Needed: 160 middle segments a year for robot fingers that work indoors. Each hinges on a 2.96 mm steel axle in a fork 10.6 mm wide, and coordinates run from that axle as (toward the palm, toward the tip). A 5 mm wide link pulls at (5, 5.8) with up to 560 N on a 3 mm axle, which loads the main hinge with about 730 N. The fingertip's tongue, 10.4 mm wide, hinges at (-3.9, 23) on another 3 mm axle and carries about 175 N. This axle and the first link's have a head at each end, up to 4.3 mm across and 0.5 mm high. A second 5 mm link passes lengthwise through the segment to the fingertip. It starts on a 3 mm axle that is fixed across the main hinge's fork, at (-3.5, 3.8) when the finger is straight, and the segment must clear this axle over its whole bend. A return spring at the tip hinge needs a wall 2.6 mm behind that hinge for its leg. The hinge bends from straight to 82°, the tip by a further 65°, and the body may be up to 15 mm wide.

Two links have to run through the middle of this segment, so it is two cheeks joined by a web on the back, milled from 7075.

At the lower end it narrows to a tongue of 10.4 mm, with 0.1 mm of play on each side in its fork. A 5.2 mm slot leaves cheeks of 2.6 mm, bored 4.5 mm for bronze bushes, since this hinge carries the most. At the link's axle the sunk heads leave 2 mm of bore in each cheek: 560 / (2 × 3 × 2) = 47 MPa.

At the upper end the body is 14.4 mm wide and the slot opens to 10.6 mm for the fingertip. The cheeks there are 1.9 mm, enough for 175 N.

The web is about 1 mm thick and its inner face lies 6.5 mm behind the main hinge. That is the wall, 2.6 mm behind the tip hinge, on which the spring's leg rests. The palm side stays open so that the links can fold out.

The model, in build123d:

```python
"""Middle phalanx."""

import math
from build123d import *

EDGE = 0.3  # chamfer round the two outer flanks
SIDE_PLAY = 0.2
CORNER = 2.1  # upright corners that a 4 mm cutter leaves
PHALANX_WIDTH = 14.4
TONGUE_WIDTH = 10.4
LINK_WIDTH = 5
FORK_SLOT = TONGUE_WIDTH + SIDE_PLAY
LINK_SLOT = LINK_WIDTH + SIDE_PLAY
JOINT_AXLE = (3, 2, 4.5, 0.5, 1.5)
HEAD_SUNK = 0.1
JOINT_BUSH = 4.5
TIP_JOINT, MIDDLE_PIN = (-3.9, 23), (5, 5.8)
MIDDLE = [(0, 0, 3.2), (*MIDDLE_PIN, 2.7), (-0.6, 17.4, 4), (*TIP_JOINT, 2.9), (-6.7, 24.2, 0.8), (-6, 11.6, 1.5), (-3.4, 4.6, -2.35)]
MIDDLE_RELIEF = [(-12, -6, 0), (12, -6, 0), (12, 16.5, 0), (0, 12.2, -5), (-12, 10.6, 0)]
MIDDLE_WEB, MIDDLE_FORK = -6.5, 14.4
UP = (Align.CENTER, Align.CENTER, Align.MIN)


def belt(circles):
    """The outline that runs anticlockwise round circles (u, v, radius)."""
    ways = [math.atan2(b[1] - a[1], b[0] - a[0]) - math.asin((b[2] - a[2]) / math.dist(a[:2], b[:2])) for a, b in zip(circles, circles[1:] + circles[:1])]
    arcs = []
    for (u, v, r), before, after in zip(circles, ways[-1:] + ways, ways):
        sweep = (after - before) % math.tau if r >= 0 else -((before - after) % math.tau)
        arcs.append([(u + r * math.sin(before + sweep * k / 2), v - r * math.cos(before + sweep * k / 2)) for k in range(3)])
    with BuildSketch() as sketch:
        with BuildLine():
            for arc, following in zip(arcs, arcs[1:] + arcs[:1]):
                if math.dist(arc[0], arc[1]) > 1e-6:
                    ThreePointArc(*arc)
                Line(arc[2], following[0])
        make_face()
    return sketch.sketch


def oblong(u0, u1, v0, v1, r=0):
    return belt([(u0 + r, v0 + r, r), (u1 - r, v0 + r, r), (u1 - r, v1 - r, r), (u0 + r, v1 - r, r)])


def slot(width, v0, v1, r=CORNER):
    return oblong(-width / 2, width / 2, v0, v1, r)


def side(x):
    """The plane at x; u and v are y and z, and it extrudes toward +x."""
    return Plane.YZ.offset(x)


def level(y):
    """The plane at y; u and v are x and z, and it extrudes toward -y."""
    return Plane.XZ.offset(-y)


def across(*points, x=0):
    return [Pos(x, *p) * Rot(0, 90, 0) for p in points]


def flank_edges(part, width):
    return [e for f in part.faces().filter_by(Plane.YZ) if abs(abs(f.center().X) - width / 2) < 1e-4 for e in f.outer_wire().edges()]


def between_heads(size, width):
    return width - 2 * (size[3] + HEAD_SUNK)


def axle_bore(size, width):
    """The room of an axle along z, through a fork of this width: a reamed bore, and a counterbore at each end."""
    with BuildPart() as room:
        Cylinder(size[0] / 2, width)
        with Locations([Rot(turn, 0, 0) * Pos(0, 0, between_heads(size, width) / 2) for turn in (0, 180)]):
            Cylinder(size[2] / 2, 4, align=UP)
    return room.part


with BuildPart() as part:
    extrude(side(0) * belt(MIDDLE), amount=PHALANX_WIDTH / 2, both=True)
    for hand in (-1, 1):
        extrude(side(hand * TONGUE_WIDTH / 2) * belt(MIDDLE_RELIEF), amount=hand * 5, mode=Mode.SUBTRACT)
    chamfer(flank_edges(part, PHALANX_WIDTH), EDGE)
    extrude(level(MIDDLE_WEB) * slot(LINK_SLOT, -10, 30), amount=-20, mode=Mode.SUBTRACT)
    extrude(level(MIDDLE_WEB) * slot(FORK_SLOT, MIDDLE_FORK, 35), amount=-20, mode=Mode.SUBTRACT)
    with Locations(across((0, 0))):
        Hole(JOINT_BUSH / 2)
    for point, width in ((TIP_JOINT, PHALANX_WIDTH), (MIDDLE_PIN, TONGUE_WIDTH)):
        with Locations(across(point)):
            add(axle_bore(JOINT_AXLE, width), mode=Mode.SUBTRACT)

result = part.part
```
